The front half of a drone camera's housing meets a rear half on a plane through the tilt axis, where the rear half's rim is 27 mm wide and 21 mm high with 6 mm corners. From the middle of that axis, it must hold a 14.6 mm lens barrel that ends about 10 mm ahead, a motor rotor 11.5 mm across from x 8.3 outward, a bearing of 7 mm outside diameter from x −10.3 to −13.3, and a 1.3 mm lead that leaves on the bearing's side 7.6 mm above the axis. Fixed arms stand at x ±14.3 and nothing that turns may reach 15 mm from the axis, or 12 mm beyond x ±11.5, where the frame's plate comes nearer; the whole camera weighs 18 g, the maker's moulds fill walls down to 1 mm, and 2,000 are needed a year.

Since the seam runs through the tilt axis, the seats for rotor, bearing and lead can all be half-round troughs. Nothing is undercut, the shell leaves its mould straight forward, and the two halves close round the parts when they are glued.

It is moulded in PC-ABS with 1.1 mm walls, close to the least that fills, because every gram here has to be turned. The box is 8 mm deep with front edges rounded by 5 mm. A round bezel, 19.8 mm across, goes on to 10.3 mm and ends in a 1.2 mm wall with a bore for the lens barrel. Its farthest corner sweeps under 14 mm, and beyond x ±11.5 the rounded box stays under 10 mm.

The seats are 0.04 mm over size for glue: 11.54, 7.04 and 14.64 mm. A thin wall would hold the bearing on a narrow edge only, so a solid saddle 9.6 mm high reaches 3.3 mm inward and backs its full width.

CAD program (CadQuery, mm):

```python
"""Camera front shell."""

import math
import cadquery as cq

DRAFT = math.tan(math.radians(1))
GLUE_PLAY = 0.04
CAMERA_LEAD_D, CAMERA_LEAD_UP = 1.3, 7.6  # the two shells grip the lead in their seam
CAMERA_W = 27
CAMERA_H = 21
CAMERA_FRONT = 8
CAMERA_WALL = 1.1
BEZEL_D, BEZEL_AT, LENS_D = 19.8, 10.3, 14.6
TILT_MOTOR_D = 11.5
PIVOT_BEARING_D = 7


def outline(inset):
    """The housing's rounded outline, drawn in by inset all round."""
    return cq.Sketch().rect(CAMERA_W - 2 * inset, CAMERA_H - 2 * inset).vertices().fillet(6 - inset)


def section(*points):
    """A half section through (radius, height), revolved about Z."""
    return cq.Workplane("XZ").polyline(points).close().revolve(360, (0, 0, 0), (0, 1, 0))


def camera_body(depth, wall=0):
    """Half of the camera's housing, or the room inside it; Z points away from the tilt axis, which is X."""
    height = depth - wall
    return (
        cq.Workplane("XY")
        .placeSketch(
            outline(wall),
            outline(wall + height * DRAFT).moved(cq.Location(cq.Vector(0, 0, height))),
        )
        .loft(ruled=True)
        .faces(">Z")
        .edges()
        .fillet(5 - wall)
    )


depth = CAMERA_FRONT

# bearing saddle
saddle = (
    cq.Workplane("XY", origin=(-CAMERA_W / 2, 0, 0))
    .rect(6.6 - 2 * depth * DRAFT, 9.6 - 2 * depth * DRAFT)
    .workplane(offset=depth)
    .rect(6.6, 9.6)
    .loft(ruled=True)
)

room = (
    camera_body(depth, CAMERA_WALL)
    .union(
        section(
            (0, 0),
            (BEZEL_D / 2 - CAMERA_WALL - 0.1, 0),
            (BEZEL_D / 2 - CAMERA_WALL - 0.3, BEZEL_AT - 1.7),
            (0, BEZEL_AT - 1.7),
        )
    )
    .cut(saddle)
)

bezel = (
    section(
        (0, 0),
        (BEZEL_D / 2, 0),
        (BEZEL_D / 2 - 0.2, BEZEL_AT),
        (LENS_D / 2 + 1.1, BEZEL_AT),
        (LENS_D / 2 + 0.6, BEZEL_AT - 0.5),
        (0, BEZEL_AT - 0.5),
    )
    .faces(">Z")
    .edges(cq.selectors.RadiusNthSelector(-1))
    .fillet(1)
)

shell = camera_body(depth).union(bezel).cut(room)
for x, diameter in (
    (CAMERA_W / 2 - 2.5, TILT_MOTOR_D + GLUE_PLAY),
    (2.5 - CAMERA_W / 2, PIVOT_BEARING_D + GLUE_PLAY),
):
    shell = shell.cut(cq.Workplane("YZ", origin=(x, 0, 0)).circle(diameter / 2).extrude(2.8, both=True))

lead = (
    cq.Workplane("YZ", origin=(-CAMERA_W / 2, CAMERA_LEAD_UP, 0))
    .circle(CAMERA_LEAD_D / 2)
    .extrude(4, both=True)
)
lens = cq.Workplane("XY", origin=(0, 0, BEZEL_AT - 3)).circle((LENS_D + GLUE_PLAY) / 2).extrude(4)

result = shell.cut(lead).cut(lens)
```
